On each side of a prosthetic knee's head, an M5 screw keeps the coupling stud from turning. Its head needs a seat, which this small part provides. Distances are from the head's middle plane.

- The aluminium head has a 10.6 mm counterbore with a flat floor at 22 mm; its outer skin is at about 26.5 mm.
- The screw is an M5 x 20 cap screw, with a head 8.5 mm across and 5 mm high.
- The screw's tip must stop at 6 mm, just short of the floor of its hole in the stud.
- The head shouldn't catch on trousers.
- Rain and sweat.
- Two per knee, 600 a year.

The screw's length settles the seat: a tip at 6 mm and a 20 mm shank put the head's underside at 26 mm. The counterbore's floor is at 22 mm, so the collar has a 4 mm base.

Under the head, that base also spreads the clamping force. It bears on the aluminium over 65 mm², against 35 mm² for the bare head.

A rim runs out to 30.5 mm round the head, with a recess of 8.8 mm, so only 0.5 mm of the head shows and cloth slides over it. The outside is 10.5 mm, an easy fit in the counterbore, with a small chamfer at the outer edge. The collar is turned from 303 stainless steel, which cuts freely and stands up to rain, and it is tumbled to take off the burrs. The sulphur that lets it cut freely also lets salty sweat pit and stain it sooner than 304, so sweat should be wiped off with fresh water.

The model, in OpenSCAD:

```openscad
// Stud collar. The bright boss round each of the screws that clock the knee's pyramid.

$fn = 96;

EAR_D = 10.5;
EAR_RECESS = 8.8;
EAR_BORE = 5.3;
EAR_SEAT = 22;
EAR_HEAD = 26;
EAR_OUT = 30.5;

// The half section of a round piece about z, through points (diameter, z).
module half(points) {
    polygon([for (p = points) [p[0] / 2, p[1]]]);
}

module stud_collar_section() {
    half([
        [EAR_BORE, EAR_SEAT],
        [EAR_D, EAR_SEAT],
        [EAR_D, EAR_OUT - 0.3],
        [EAR_D - 0.6, EAR_OUT],
        [EAR_RECESS, EAR_OUT],
        [EAR_RECESS, EAR_HEAD],
        [EAR_BORE, EAR_HEAD]
    ]);
}

module collar() {
    rotate_extrude() stud_collar_section();
}

collar();
```
